- Pushes the pressure cup of a motorcycle's hand brake; 20,000 a year.
- Datum: bore mouth, y inward, mm, at rest. Stroke 11.
- Bore: 12.70–12.73, from y 22.3.
- Lever: R 12 nose at y −7.5. It presses 1.5 off centre and drags sideways: 990 and 445 N in a dry 200 N pull, 1,920 and 230 N greased at proof pressure.
- Outward stop: washer face at y 20.2.
- Dust boot: neck 2 wide, at y 5.
- Rear seal: 4.6 long, just inside the bore. Boot, seal and washer are sized to suit the piston.
- Reservoir port: 2.5 wide, at y 41, feeds between the seals.
- Pressure cup: on a flat shim, 11.8 × 0.25, at y 45, with a 3.2 button reaching 1.3 behind it. Returning fluid must pass through the piston to the cup; pressure must not push the cup into the passages.
- DOT 4 fluid, −40 to 80 °C.

Side drag sets the stem. At 9 mm, with a 7.5 mm boot groove, a dry 200 N pull gives (445 × 14.5 + 990 × 1.5) / 41.4 + 990 / 44 = 214 MPa in that groove. The greased proof load gives about 195 MPa. 6061-T6 yields at 240 MPa, so both hold, but dry pulls shorten its life: the nose must stay greased.

The piston is turned from bar and hard anodised against wear. Its lands are turned to 12.64 mm and anodising adds 0.025 mm, which leaves 0.035 mm or more of clearance.

Ahead of the rear land are the seal's groove and an 8 mm waist that receives fluid from the port.

Eight 1 mm holes through the head carry the refill flow. The face is domed to R 80, so the flat shim rests near the middle and stands 0.13 mm clear over the holes. Pressure bends it down to cover them. A 3.5 mm socket takes the cup's button.

The model, in CadQuery:

```python
"""Piston, stood on end: z here is the brief's y, from the bore mouth inward."""

import math
import cadquery as cq

BORE = 12.7
PIVOT_Y = -6
NOSE = 12
NOSE_AT = (-23, -13.5)
PISTON = BORE - 0.06  # as turned; the anodising adds 0.025
STEM = 9
WAIST = 8
STEM_END = PIVOT_Y + NOSE_AT[1] + NOSE
NECK, NECK_Y, NECK_W, CHAMFER = 7.5, 5, 2, 0.3
FLANGE_Y, CUP_Y, COLLAR_Y, WAIST_Y, HEAD_Y, PISTON_END = 20.2, 23.2, 28.2, 29.7, 42, 45
COLLAR, REFILL, REFILL_R, REFILL_COUNT = 11, 1, 4.9, 8
FACE_R, FACE_CHAMFER = 80, 0.6  # the piston's face is domed, so the flat shim stands clear of the refill holes
SOCKET = 3.5
SOCKET_DEPTH = 1.3
FACE_CENTRE = PISTON_END - math.sqrt(FACE_R ** 2 - (SOCKET / 2) ** 2)


def turned(*outline):
    """A solid of revolution about z, from its outline of (radius, z)."""
    return cq.Workplane("XZ").polyline(outline).close().revolve(360, (0, 0, 0), (0, 1, 0))


def piston_outline():
    """Stem with boot groove, flange, cup groove, collar, waist and head"""
    stem, land, neck, collar, waist, edge = STEM / 2, PISTON / 2, NECK / 2, COLLAR / 2, WAIST / 2, CHAMFER
    return [(0, STEM_END), (stem - edge, STEM_END), (stem, STEM_END + edge), (stem, NECK_Y), (neck, NECK_Y), (neck, NECK_Y + NECK_W), (stem, NECK_Y + NECK_W),
            (stem, FLANGE_Y), (land - edge, FLANGE_Y), (land, FLANGE_Y + edge), (land, CUP_Y), (stem, CUP_Y), (stem, COLLAR_Y), (collar, COLLAR_Y),
            (collar, WAIST_Y), (waist, WAIST_Y), (waist, HEAD_Y), (land, HEAD_Y), (land, PISTON_END - FACE_CHAMFER), (land - FACE_CHAMFER, PISTON_END),
            (SOCKET / 2, PISTON_END), (SOCKET / 2, PISTON_END - SOCKET_DEPTH), (0, PISTON_END - SOCKET_DEPTH)]


face = cq.Workplane("XY", origin=(0, 0, FACE_CENTRE)).sphere(FACE_R)
refill_holes = (
    cq.Workplane("XY", origin=(0, 0, HEAD_Y))
    .polarArray(REFILL_R, 0, 360, REFILL_COUNT)
    .circle(REFILL / 2)
    .extrude(PISTON_END - HEAD_Y)
)

result = turned(*piston_outline()).intersect(face).cut(refill_holes)
```
